Five push-pull cables leave the drive box of a hand exoskeleton, and each conduit needs an end fitting that can be shifted lengthwise to take out slack. The conduit is 3 mm outside and is crimped into the fitting; a 1.2 mm wire runs on through it to the motor. The fitting mounts in an aluminium flange 2 mm thick, with plain 4.5 mm holes 21 mm apart, and both sides of the flange can be reached with a spanner. The wire works at 120 N, 140 N at most, and the conduit loads the fitting with the same force the other way: it pulls when the wire pushes, and pushes when the wire pulls. It must hold its setting, and a few millimetres of adjustment are enough. Indoors. That makes 250 a year.

An M4 shank passes the 4.5 mm hole, and a thin nut on each side of the flange sets and locks it. The thread is 11.7 mm long; less the flange and the two nuts, about 5 mm is left for adjustment.

The head is 5.5 mm across and 6 long, with a socket 3.1 mm wide and 4.5 deep, in which the conduit is crimped. When the wire pushes, the crimp alone holds the conduit, against 140 N at most; a few sample crimps must be pulled to 280 N, twice that, before the cables are made up. From the socket's floor a 1.6 mm hole runs through for the wire.

A neck 3 mm across under the head lets the thread run out. It is the weakest section, 5 mm² round the hole, so 140 N makes 28 MPa, little for any steel. I choose 303 stainless because it cuts freely and doesn't rust, and turn it from bar in two chuckings.

CAD program (OpenSCAD, mm):

```openscad
// Adjuster.

$fn = 96;

guide_hole = 1.6;
// the head's diameter and length, and the width and depth of its socket, which is crimped on the conduit
ferrule_d = 5.5;
ferrule_l = 6;
ferrule_socket = [3.1, 4.5];
adjuster_thread = 4;
adjuster_reach = 13;
adjuster_neck = [3, 1.3];  // diameter, length
tip_chamfer = 0.5;
eps = 0.01;

module threaded_rod() {
    translate([0, 0, -adjuster_reach])
        cylinder(h = tip_chamfer, d1 = adjuster_thread - 2 * tip_chamfer, d2 = adjuster_thread);
    translate([0, 0, -adjuster_reach + tip_chamfer])
        cylinder(h = adjuster_reach - tip_chamfer - adjuster_neck[1], d = adjuster_thread);
}

module neck() {
    translate([0, 0, -adjuster_neck[1] - eps])
        cylinder(h = adjuster_neck[1] + 2 * eps, d = adjuster_neck[0]);
}

difference() {
    union() {
        threaded_rod();
        neck();
        cylinder(h = ferrule_l, d = ferrule_d);
    }
    translate([0, 0, -adjuster_reach - eps])
        cylinder(h = ferrule_l + adjuster_reach + 2 * eps, d = guide_hole);
    translate([0, 0, ferrule_l - ferrule_socket[1]])
        cylinder(h = ferrule_socket[1] + eps, d = ferrule_socket[0]);
}
```
